This piece tops a signal tower's base: it holds the terminal board, and the first light module locks on it. Heights count from its shoulder, angles from one securing screw. The module has a 47.2 mm bore, ledges 2.7 high at -19, 98, 180 and 270 degrees, a sprung tooth at 230 degrees reaching radius 23.65, and a 45.6 mm seal bore from 6.9 up. Screws 1.6 x 5 enter at 3.8 high, at 0 or 50 degrees. Below is a flame-retardant polycarbonate cup, 50 mm outside and 45.4 mm inside, with a 2 mm key at 180 degrees. The 37 mm board has its underside at -7.1; six cores pass its 19 x 14 mm slot. Contact legs need backing at radius 16.1, at 70, 110, 150, 250, 290 and 330 degrees. It sees 12.4 N m, hosing and live parts. We need 20,000 a year.

Live parts and the weld to the cup call for flame-retardant polycarbonate, injection moulded. The lugs and the seal groove are undercuts, so split slides form the neck, while the well opens upward.

Four lugs start at 2.8 high, 0.1 mm above the ledges, and reach radius 24.5. At worst one lug takes the whole moment, 12,400 / 49 = 250 N. A nose reaches radius 24.05, so the tooth must ride 0.4 mm over it. The groove's 43.2 mm root leaves 1.2 mm for a 1.5 mm O-ring cord, a 20 per cent squeeze. The screw holes lie below the groove and end blind in bosses. The slides draw along 0 and 180 degrees, so they can core only the hole at 0; the one at 50 degrees is drilled after moulding.

Below the shoulder, a 1.5 mm flange rests on the cup's rim and a 45.1 mm spigot centres it. In the well, three posts with studs take the board by heat staking, and six ribs back the contact legs. A collar with round lips lines the board's slot and keeps the cores off its cut edge.

CAD program (build123d, mm):

```python
"""Terminal carrier. Neck of the base, with the terminal board in its well"""

from math import cos, degrees, radians, sin, tan
from build123d import *

DRAFT = 0.6
SLOPE = tan(radians(DRAFT))
WALL = 2
DIRECTOR_W, DIRECTOR_H = 0.6, 0.4  # ridge that starts an ultrasonic weld and melts away in it
STUD_D = 1.8
STUD_HEAD_D = 3
STUD_HEAD_H = 0.7
BODY_R = 25
NECK_H = 10
KEY_AT = 180
KEY_W = 2
NECK_R, NECK_STEP, WELL_R, PLAY = 23.4, 5.3, 20, 0.2
BORE_R = NECK_R + PLAY
LUGS = (-19, 98, 180, 270)  # uneven, so that a module goes on one way only
LUG_R, LUG_Z, LUG_H, LUG_HALF, LUG_SPLAY = 24.5, 2.8, 2.5, 10, 2.8
ENTRY_LEAD = 0.8
TONGUE_AT = 230
CLICK, NOSE_FLAT, NOSE_HOLD, NOSE_LEAD = 0.4, 0.2, 40, 22  # its tooth rides this far over the nose; half flat, flank angles
SEAL_R = 22.8
GROOVE_R = 21.6
GROOVE_Z = 6.6
GROOVE_W = 2.1
LOCK_L = 5
LOCK_PILOT = 1.35
LOCK_BOSS_R = 18.9
LOCK_BOSS_W = 3.4
LOCK_Z = 3.8
LOCK_R = 25.2
LOCK_PAD_R, LOCK_PAD_D = BORE_R - 0.1, 2.6  # the screw draws the skirt against a pad, so the module stays centred
PILOT_L = LOCK_PAD_R - LOCK_R + LOCK_L + 0.5
INSIDE, SPACING = 200, 40  # all that lies inside a module is turned by INSIDE
PIN_AT = [middle + k * SPACING for middle in (90, 270) for k in (-1, 0, 1)]  # two groups, with room for finger and thumb between
WIRE_D = 1.2
PIN_R = 15
PRELOAD = 0.7
LEG_R = PIN_R + WIRE_D - PRELOAD
LEG_Z = 6.5
POST_Y = 1.5
SOUNDER_AT = 50  # the securing screw of a sounder stands this much further round than a light module's
BOARD_T = 1.6
CUP_WALL = 2.3
FLANGE_T = 1.5
SPIGOT_H = 3
FLOOR_Z = -9.5
RIB_T = 1.5
ROW_AT = 7
TERMINALS_Z = -7.1
WAY_Y, WAY_D, WAY_L, GUARD_T = -5.5, 14, 19, 1.2  # the board's slot for the cable, and the collar that lines it
SEAT_R = 13.5
SEAT_D = 4
SEATS = (90, 195, 345)
LEAD_IN = 0.4
DOWN = (Align.CENTER, Align.CENTER, Align.MAX)


def polar(r, angle, z=0):
    return Vector(r * cos(radians(angle)), r * sin(radians(angle)), z)


def around(angles, r=0, z=0):
    return Locations(*[Rot(0, 0, at) * Pos(r, 0, z) for at in angles])


def turned(*points):
    """Solid of revolution from (r, z) corners; a third number rounds the corner."""
    with BuildPart() as part:
        with BuildSketch(Plane.XZ) as profile:
            Polygon(*[p[:2] for p in points], align=None)
            for r, z, radius in (p for p in points if len(p) == 3):
                fillet(profile.vertices().sort_by_distance((r, z, 0))[0], radius)
        revolve(axis=Axis.Z)
    return part.part


def sector(r0, r1, start, end, z, height, splay=0, wider=0, deeper=0):
    """Part of a ring; splay widens it at the inner radius; its far end is wider on each side, and deeper."""
    with BuildPart() as part:
        for level, grow, r in ((z, 0, r1), (z + height, degrees(wider / r0), r1 + deeper)):
            with BuildSketch(Plane.XY.offset(level)):
                with BuildLine():
                    inner = CenterArc((0, 0), r0, start - grow - splay, end - start + 2 * (grow + splay))
                    outer = CenterArc((0, 0), r, start - grow, end - start + 2 * grow)
                    Line(inner @ 0, outer @ 0)
                    Line(inner @ 1, outer @ 1)
                make_face()
            if not wider:
                return extrude(amount=height, dir=(0, 0, 1))
        loft(ruled=True)
    return part.part


def rib(r0, r1, width, z, height):
    """Drafted rib along +x, thickest at z."""
    with BuildPart() as part:
        with BuildSketch(Plane.XY.offset(z)):
            with Locations(((r0 + r1) / 2, 0)):
                Rectangle(r1 - r0, width)
        extrude(amount=height, taper=DRAFT)
    return part.part


def post(d, z, end):
    """Drafted post that stands at z and is d across at its end."""
    return turned((0, z), (d / 2 + abs(end - z) * SLOPE, z), (d / 2, end), (0, end))


def stud(z, grip, staked):
    """Stud through a piece as thick as grip (negative: downward), with its head or with the length that makes it."""
    root_r, tip_r = (STUD_HEAD_D / 2, STUD_HEAD_D / 2) if staked else (STUD_D / 2, STUD_D / 2 - 0.05)
    top = z + grip + grip / abs(grip) * STUD_HEAD_H * (STUD_HEAD_D / (root_r + tip_r)) ** 2
    return turned((0, z), (STUD_D / 2, z), (STUD_D / 2, z + grip), *[(root_r, z + grip)] * staked, (tip_r, top), (0, top))


def director(r, z, way):
    return turned((r - DIRECTOR_W / 2, z), (r + DIRECTOR_W / 2, z), (r, z + way * DIRECTOR_H))


def lock_plane(r, angle=0):
    return Plane(polar(r, angle, LOCK_Z), z_dir=polar(1, angle))


def tooth(tip_r, root_r, height, hand):
    """Half of the detent, on +x: a steep flank that holds and a gentle one that leads in. The two halves meet flank to flank."""
    depth = abs(root_r - tip_r)
    edge = CLICK / 2 / tan(radians(NOSE_HOLD)) + 0.02
    with BuildPart() as part:
        with BuildSketch():
            Polygon(*[(r, hand * y) for r, y in ((root_r, edge - depth / tan(radians(NOSE_HOLD))), (tip_r, edge), (tip_r, edge + 2 * NOSE_FLAT),
                                                  (root_r, edge + 2 * NOSE_FLAT + depth / tan(radians(NOSE_LEAD))))], align=None)
        extrude(amount=height, dir=(0, 0, 1))
    return part.part


def neck(bore0, bore1):
    """Male half of the bayonet, standing on the shoulder"""
    land, top = SEAL_R - PLAY, GROOVE_Z + GROOVE_W
    with BuildPart() as part:
        for at in LUGS:
            add(sector(SEAL_R, LUG_R, at - LUG_HALF, at + LUG_HALF, LUG_Z, LUG_H, LUG_SPLAY))
        add(turned((LUG_R + PLAY, NECK_STEP - ENTRY_LEAD - PLAY), (LUG_R + PLAY, NECK_STEP + PLAY), (LUG_R - ENTRY_LEAD - PLAY, NECK_STEP + PLAY)),
            mode=Mode.SUBTRACT)
        add(turned((bore0, 0), (NECK_R, 0), (NECK_R, NECK_STEP - LEAD_IN), (NECK_R - LEAD_IN, NECK_STEP), (land, NECK_STEP), (land, GROOVE_Z),
                   (GROOVE_R, GROOVE_Z), (GROOVE_R, top), (land, top), (land, NECK_H, 0.5), (bore1, NECK_H)))
        with around([TONGUE_AT]):  # locking nose
            add(tooth(BORE_R + CLICK + 0.05, NECK_R - 0.3, LUG_Z, 1))
        with Locations(*[lock_plane(LOCK_PAD_R, at) for at in (0, SOUNDER_AT)]):
            Cylinder(LOCK_PAD_D / 2, 0.8, align=DOWN)
    return part.part


def oval(inset, z, end):
    """Drafted boss in the shape of the board's slot, smaller by inset at z."""
    with BuildPart() as part:
        with BuildSketch(Plane.XY.offset(z)):
            SlotOverall(WAY_L - 2 * inset, WAY_D - 2 * inset)
        extrude(amount=end - z, taper=DRAFT)
    return part.part


holes = (0, SOUNDER_AT)
fitted = True  # stud heads formed and weld ridge melted; False gives both as moulded

spigot_r, spigot_z, outer_r, under = BODY_R - CUP_WALL - 0.15, -FLANGE_T - SPIGOT_H, WELL_R + WALL, FLOOR_Z - WALL
lip_z = TERMINALS_Z + BOARD_T - PLAY
with BuildPart() as carrier:
    add(neck(WELL_R, WELL_R + NECK_H * SLOPE))
    add(turned((WELL_R, 0), (WELL_R + FLOOR_Z * SLOPE, FLOOR_Z, 0.5), (0, FLOOR_Z), (0, under), (outer_r - 0.1, under, 1),
               (outer_r, spigot_z - 1), (spigot_r, spigot_z), (spigot_r, -FLANGE_T), (BODY_R, -FLANGE_T), (BODY_R, 0)))
    with around([KEY_AT], outer_r, -FLANGE_T):
        Box(WALL, KEY_W + 0.2, 2 * SPIGOT_H, align=(Align.MIN, Align.CENTER, Align.MAX), mode=Mode.SUBTRACT)
    with around([0, SOUNDER_AT]):  # bosses behind the screw holes
        add(rib(LOCK_BOSS_R - 0.1, WELL_R + 1, LOCK_BOSS_W + 0.4, FLOOR_Z, LEG_Z - FLOOR_Z))
    with around([INSIDE + at for at in PIN_AT]), Locations((0, -POST_Y)):  # ribs behind the contact legs
        add(rib(LEG_R + WIRE_D / 2 - (LEG_Z - FLOOR_Z) * SLOPE, WELL_R + 1, RIB_T, FLOOR_Z, LEG_Z + 1 - FLOOR_Z))
    with around([INSIDE + ROW_AT]):
        with around(SEATS, SEAT_R):
            add(post(SEAT_D, FLOOR_Z, TERMINALS_Z))
            add(stud(TERMINALS_Z, BOARD_T, fitted))
        with Locations((0, WAY_Y)):  # way for the cable: a collar with round lips keeps the cores off the board's cut edge
            add(oval(PLAY, FLOOR_Z, lip_z))
            add(oval(PLAY + GUARD_T, lip_z, under), mode=Mode.SUBTRACT)
        lower, *_, upper = carrier.edges(Select.LAST).group_by(Axis.Z)
        fillet(lower + upper, 0.8)
    with Locations(*[lock_plane(LOCK_PAD_R, at) for at in holes]):
        Hole(LOCK_PILOT / 2, PILOT_L)
    if not fitted:
        add(director(BODY_R - CUP_WALL / 2, -FLANGE_T, -1))

result = carrier.part
```
